A track sprocket has ten pockets that are open on its outer face, so that the track can be slid on. We need the piece that closes them and carries the outer part of the track's band.

From the sprocket's outer face, outward: the band's edge lies at 5.5 mm, and nothing, screw heads included, may pass 10. The sprocket is 23.2 across. Its face has two M3 threads, 4.6 either side of the axis, in inserts 4 long. Square to them are two holes, 3.4 across and 2.4 deep, 4.8 from the axis.

In a hard turn the track pushes outward with about 4 N. Technicians take this piece off for every track change, and it must go back centred. Each robot has two, so 400 a year.

The band needs a rim to run on right out to its edge, so the disc has the sprocket's own diameter, 23.2, and is 6 thick. Less the chamfer, that carries the band right to its edge. Its flat back covers the pockets and takes the 4 N from the teeth.

Two pegs, 3 across and 2 long, enter the sprocket's holes with 0.2 of play a side. They centre the disc to within 0.2 before the screws go in. Two M3 x 10 button heads pass through 3.4 holes: 6 in the disc leaves 4 in the thread, the insert's full length. Their heads end at about 7.7, inside the limit.

It prints in PETG with the outer face on the bed and the pegs up. The outer edge has a 0.5 chamfer.

CAD program (FreeCAD, mm):

```python
"""Sprocket disc. It shuts the sprocket's pockets, and two pegs locate it."""

import FreeCAD as App
import Part
from FreeCAD import Vector

m3_clear = 3.4
lead_in = 0.4
sprocket_r = 11.6
split_x = 58.5
disc_x = 64.5
disc_screw_r, peg_r, peg_d, peg_len = 4.6, 4.8, 3, 2
SIDES = (1, -1)
DOWN = Vector(0, 0, -1)


def peg(y):
    straight = peg_len - lead_in
    shank = Part.makeCylinder(peg_d / 2, straight, Vector(0, y, 0), DOWN)
    tip = Part.makeCone(peg_d / 2, peg_d / 2 - lead_in, lead_in, Vector(0, y, -straight), DOWN)
    return shank.fuse(tip)


face = disc_x - split_x
disc = Part.makeCylinder(sprocket_r, face)
disc = disc.makeChamfer(0.5, [e for e in disc.Edges if e.CenterOfMass.z > face - 0.01])
for k in SIDES:
    disc = disc.cut(Part.makeCylinder(m3_clear / 2, face + 2, Vector(k * disc_screw_r, 0, -1)))
disc = disc.multiFuse([peg(k * peg_r) for k in SIDES]).removeSplitter()

result = disc
Part.show(result)
```
